A laser bar-code scanner looks forward through a window in an analyzer's sheet-metal face and reads sample tubes. It needs a seat behind that face.

Datum: rear of the face y = 0, back positive; scanner base z = 0; beam at x = 0.

- Scanner: 120 g, 46 wide, 44 deep, 35 high. M3 threads in its base at x ±12, y 26, 6 mm deep.
- The beam leaves 18 mm above the base, through a window 38 x 24 mm.
- M3 studs, 8 mm long overall, stand on the face at x ±12, z -13 and point backward.
- The scanner is screwed on first, then the pair goes on the studs from behind.
- Transport bumps of 10 g. Dry, inside the cabinet.
- 300 a year.

With the studs below the scanner and its threads underneath, a plain angle joins them: a shelf 40 x 40 mm and a leg 19 mm deep. The leg hangs down, since a leg going up would stand in the beam.

It is 2 mm DC01, laser-cut, bent once and zinc-plated. At 300 a year no tool would pay. The strength is ample: 120 g at 10 g is 12 N, and at 22 mm from the face that makes 264 N mm on a modulus of 27 mm³, or 10 MPa.

The four holes are 3.4 mm for M3. Their play, 0.2 mm each way, takes up errors in the hole spacing. It doesn't aim the beam: the scanner is already tight on the shelf when the pair goes on the studs, and there the pair can only shift by that 0.2 mm and tilt by about 1 degree in the plane of the face. The shelf ends 4 mm short of the scanner's back, which needs no support there, and is 3 mm narrower on each side.

The part in FreeCAD (millimetres):

```python
"""Scanner bracket."""

import math

import FreeCAD as App
import Part
from FreeCAD import Vector

BACK = Vector(0, 1, 0)
DOWN = Vector(0, 0, -1)
CLEAR = {2.5: 2.9, 3: 3.4, 4: 4.5, 5: 5.5, 6: 6.6}  # ISO 273 clearance holes


def seats(way, *points):
    """Places for screws, pins and holes whose heads look along way."""
    return [(Vector(*point), way) for point in points]


SHEET = 2
BRACKET_HOLES = seats(BACK, (-12, SHEET, -13), (12, SHEET, -13))
SCANNER_HOLES = seats(DOWN, (-12, 26, -SHEET), (12, 26, -SHEET))


def drill(shape, places, d, depth):
    """Holes along the shanks of screws at these places, to depth under their heads."""
    return shape.cut([Part.makeCylinder(d / 2, depth, point, -way) for point, way in places])


def bent(height, length, start, end, thick=SHEET):
    """Sheet down the back and along the top, bent to an inside radius of one thickness."""
    inside, outside = thick, 2 * thick
    diagonal = Vector(0, -math.sqrt(0.5), math.sqrt(0.5))
    centre = Vector(start, outside, -outside)

    back_low = Vector(start, 0, -height)
    back_high = Vector(start, 0, -outside)
    top_near = Vector(start, outside, 0)
    top_far = Vector(start, length, 0)
    under_far = Vector(start, length, -thick)
    under_near = Vector(start, outside, -thick)
    front_high = Vector(start, thick, -outside)
    front_low = Vector(start, thick, -height)

    profile = Part.Wire([
        Part.LineSegment(back_low, back_high).toShape(),
        Part.Arc(back_high, centre + diagonal * outside, top_near).toShape(),
        Part.LineSegment(top_near, top_far).toShape(),
        Part.LineSegment(top_far, under_far).toShape(),
        Part.LineSegment(under_far, under_near).toShape(),
        Part.Arc(under_near, centre + diagonal * inside, front_high).toShape(),
        Part.LineSegment(front_high, front_low).toShape(),
        Part.LineSegment(front_low, back_low).toShape(),
    ])
    return Part.Face(profile).extrude(Vector(end - start, 0, 0))


bracket = bent(19, 40, -20, 20)
bracket = drill(bracket, BRACKET_HOLES + SCANNER_HOLES, CLEAR[3], SHEET)

result = bracket
Part.show(result)
```
